- Purpose: guide a jack screw where it leaves the top of its hollow post, and centre the parts stacked there.
- Datum: the post's top face. The post is 48.3 mm outside, with a bore of 40.3 ± 0.2 mm.
- The screw is steel, Tr36 x 6, 36 mm over its crests. It slides 305 mm without turning.
- A cap with a 40.05 mm bore has its seat at +3 and a floor 6 mm thick; its skirt has a 49.5 mm bore. On the floor lies a thrust bearing, 40 mm bore and 5 mm thick. A turning nut starts at +14 and must not be touched.
- At full lift, a sleeve on the screw, 39.9 mm in diameter, must be stopped at −29.
- Side load at full lift: up to 7.9 kN at the upper edge.
- Greased monthly. 1,200 a year.

A steel screw sliding under high edge load wants a bronze partner, so this is CuSn12, turned from tube. The bore and the seat in the post are cut in one holding, which keeps them concentric.

The bore is 36.1 mm, 0.1 mm over the crests. Both mouths flare by 0.4 mm over 2 mm, so the thread's crests enter without catching.

Below the datum the body is 39.9 mm in diameter and slips into the post even at the bore's lower limit. It reaches 29 mm down, and its end face is the sleeve's stop.

A 48 mm flange, 3 mm thick, lies between post and cap; the cap clamps it, so the stop's upward push can't drive the bush out. Above it a 39.97 mm spigot centres both cap and thrust bearing. It ends at +13.8, 0.2 mm short of the nut.

CAD program (FreeCAD, mm):

```python
"""Guide bush. From the post's top. Shallow lead-ins let the thread's crests in."""

import FreeCAD as App
import Part
from FreeCAD import Vector

EDGE = 0.5
POST_D = 48.3
POST_WALL = 4
POST_BORE = POST_D - 2 * POST_WALL
SCREW_D = 36
THRUST_BORE = 40
THRUST_WASHER = 1
THRUST_CAGE = 3
THRUST_T = THRUST_CAGE + 2 * THRUST_WASHER
CAP_FLOOR = 6
BUSH_D, BUSH_SPIGOT, BUSH_BORE = POST_BORE - 0.4, THRUST_BORE - 0.03, SCREW_D + 0.1  # it slips into the post as drawn and welded
BUSH_IN, BUSH_FLANGE_D, BUSH_FLANGE, BUSH_LEAD = 29, 48, 3, (0.4, 2)
BUSH_TOP = BUSH_FLANGE + CAP_FLOOR + THRUST_T - 0.2


def rod(d, z0, z1):
    """A round length on the z axis."""
    return Part.makeCylinder(d / 2, z1 - z0, Vector(0, 0, z0))


flare, lead = BUSH_LEAD
bush = rod(BUSH_D, -BUSH_IN, 0)
bush = bush.makeChamfer(EDGE, [e for e in bush.Edges if e.BoundBox.ZMax < -BUSH_IN + 0.01])
bush = bush.multiFuse([
    rod(BUSH_FLANGE_D, 0, BUSH_FLANGE),
    rod(BUSH_SPIGOT, BUSH_FLANGE, BUSH_TOP),
]).removeSplitter()
bush = bush.cut(rod(BUSH_BORE, -BUSH_IN, BUSH_TOP))
for z, way in ((-BUSH_IN, 1), (BUSH_TOP, -1)):
    bush = bush.cut(Part.makeCone(BUSH_BORE / 2 + flare, BUSH_BORE / 2, lead, Vector(0, 0, z), Vector(0, 0, way)))

result = bush.removeSplitter()
Part.show(result)
```
